- Leads four cables of 12 to 17 mm up through the oil-filled first joint of a robot arm, and keeps the oil from them.
- Datum: underside of the base's web, on the joint's axis; z up.
- The base has an 85 mm bore from z = 0 to 30, with a lead-in from below, and a faced ring of 102 mm round its mouth. The tube is fitted from below.
- A shaft seal 80 x 100 x 12 sits in the turning column from z = 211 to 223. It turns ±185° at up to 105°/s.
- A reducer shaft with a 92 mm bore spins round the tube at about 1,200 rpm.
- The cables twist with the column and must not chafe.
- 200 a year.

Two leaks have to be stopped: a fixed one at the base and a turning one at the column. One turned steel tube, 232 mm long, does both.

The foot is 0.08 mm over the 85 mm bore and is pressed in up to a 94 mm collar, which sets the height. A groove in the foot takes an O-ring of 3 mm cord; at 2.4 mm deep it squeezes the cord by a fifth.

Above the foot the tube drops to 80 mm. So the seal's land passes the base's bore untouched, and 6 mm of air is left to the spinning shaft. The land is plunge-ground. At 105°/s the lip rubs at only 0.07 m/s, so S355 is left unhardened.

The bore is 70 mm, which leaves a 5 mm wall and room for the cables to twist. Both of its mouths are chamfered. The top stands 5 mm above the seal and is tapered, to open the lip at assembly.

The model, in CadQuery:

```python
"""Cable tube. Here z = 0 is the underside of the base's feet, 182 mm below the brief's datum."""

import cadquery as cq

TIGHT_FIT = 0.08
A1_FACE = 212
BASE_WEB = 30
CABLE_TUBE_D = 85
TUBE_SEAL = (80, 100, 12)
COLUMN_DECK = 405
CABLE_TUBE = [(r, A1_FACE - BASE_WEB + z) for r, z in (
    (36, -4), (47, -4), (47, 0), *[(CABLE_TUBE_D / 2 + r, z) for r, z in ((TIGHT_FIT / 2, 0), (TIGHT_FIT / 2, 19), (-2.4, 19), (-2.4, 23.15), (TIGHT_FIT / 2, 23.15), (TIGHT_FIT / 2, 27))],
    (TUBE_SEAL[0] / 2, 32))] + [(r, COLUMN_DECK + z) for r, z in ((TUBE_SEAL[0] / 2, 1), (TUBE_SEAL[0] / 2 - 1.5, 5), (36, 5), (35, 4))] + [(35, A1_FACE - BASE_WEB - 3)]

result = cq.Workplane("XZ").polyline(CABLE_TUBE).close().revolve(360, (0, 0, 0), (0, 1, 0))
```
